Four posts hold a heat sink and its circuit board, 2.2 kg together, in front of a case's upright back. A year's build takes 12,000.

Datum: the back's inner face, with the origin on the post's axis and x pointing away from the sink's middle, which is straight up or down in use. The sink's rear face lies at 32 mm. A 4.2 mm tapping screw comes through it on the axis and reaches 11.5 mm into the post.

The post is fixed to the back by an M4 screw driven from the front with the board in place. The board's edge is at x = 34, and the nut in the back is at x = 44. Cooling pins stand round the post, none nearer than 11 mm to its axis, with tips 6 mm off the back.

The sink reaches 80 °C. Knocks in carriage put 54 N on each post.

At 12,000 a year this is a moulding. PA6-GF30 V0 stays stiff at 80 °C and holds a tapping screw.

The M4 screw has to clear the board, so the foot runs out to it: 62 x 18 mm and 2.5 mm thick, which leaves 3.5 mm under the pins' tips. Its hole is 5 mm, for some play.

The post is a tube, 8.5 mm across at the top, with crossed ribs 1.4 mm thick there. One rib runs out along the foot toward the screw. That direction is vertical in use, so the rib stands in line with the weight.

The tube is cored from both ends, with 2.5 mm of material left in the middle. This keeps each core pin short and the wall even. The upper hole is about 3.5 mm wide and 14.7 mm deep, and takes the 11.5 mm of screw. Walls have 1° of draft.

The model, in CadQuery:

```python
"""Sink post."""

import math
import cadquery as cq

WIDE_M4 = 5
WALL, DRAFT, ROOT_R = 2.5, 1, 0.8
BOSS_ROOT_R = 0.6
POST_H = 32
POST_D = 8.5
POST_FOOT = (22, 18)
POST_PILOT = 3.5
POST_RIB, POST_TOP = 1.4, 12.5
POST_REACH, POST_TOE = 44, 7  # its foot runs out past the board's edge, to a screw that is driven from the front


def tan(angle):
    return math.tan(math.radians(angle))


def post_section(grow, reach, gusset=0):
    """A tube with crossed ribs, of which one runs out along the foot."""
    radius = POST_D / 2 + grow
    half = POST_RIB / 2 + grow

    # the root fillet between the tube and a rib that runs along +x
    cy = half + ROOT_R
    cx = math.sqrt((radius + ROOT_R) ** 2 - cy**2)
    px, py = (c * radius / (radius + ROOT_R) for c in (cx, cy))
    middle = (math.atan2(cy, cx) + 2.5 * math.pi) / 2
    mx, my = cx + ROOT_R * math.cos(middle), cy + ROOT_R * math.sin(middle)
    diagonal = radius * math.sqrt(0.5)

    section = cq.Workplane("XY").moveTo(px, -py)
    ends = (reach[0] / 2 + gusset, reach[1] / 2, reach[0] / 2, reach[1] / 2)
    for end, (ux, uy) in zip(ends, ((1, 0), (0, 1), (-1, 0), (0, -1))):

        def at(x, y):
            return (x * ux - y * uy, x * uy + y * ux)

        section = (
            section.threePointArc(at(mx, -my), at(cx, -half))
            .lineTo(*at(end - half, -half))
            .threePointArc(at(end, 0), at(end - half, half))
            .lineTo(*at(cx, half))
            .threePointArc(at(mx, my), at(px, py))
            .threePointArc(at(diagonal, diagonal), at(py, px))
        )
    return section.close().val()


pilot = (
    cq.Workplane(obj=cq.Solid.makeCone(POST_PILOT / 2 + 0.1, POST_PILOT / 2 - 0.05, (POST_H - WALL) / 2))
    .faces(">Z")
    .edges()
    .fillet(ROOT_R)
)

foot_length = POST_FOOT[0] / 2 + POST_REACH + POST_TOE
post = (
    cq.Workplane("XY", origin=((foot_length - POST_FOOT[0]) / 2, 0, 0))
    .placeSketch(cq.Sketch().rect(foot_length, POST_FOOT[1]).vertices().fillet(2).reset())
    .extrude(WALL, taper=DRAFT)
)
ribs = [size - 3 for size in POST_FOOT]
foot = post_section(POST_H * tan(DRAFT), ribs, POST_REACH - POST_TOE / 2 - ribs[0] / 2)
top = post_section(0, (POST_TOP, POST_TOP)).moved(cq.Location((0, 0, POST_H)))
post = post.union(cq.Workplane(obj=cq.Solid.makeLoft([foot, top], True)))

root = post.faces("|Z").faces(">Z[1]").val().innerWires()[0]
post = post.newObject(root.Edges()).fillet(BOSS_ROOT_R)

# cored from both ends; the upper hole takes the sink's screw
post = post.cut(pilot).cut(pilot.rotate((0, 0, 0), (1, 0, 0), 180).translate((0, 0, POST_H)))
post = post.cut(cq.Workplane("XY", origin=(POST_REACH, 0, 0)).circle(WIDE_M4 / 2).extrude(WALL))

result = post
```
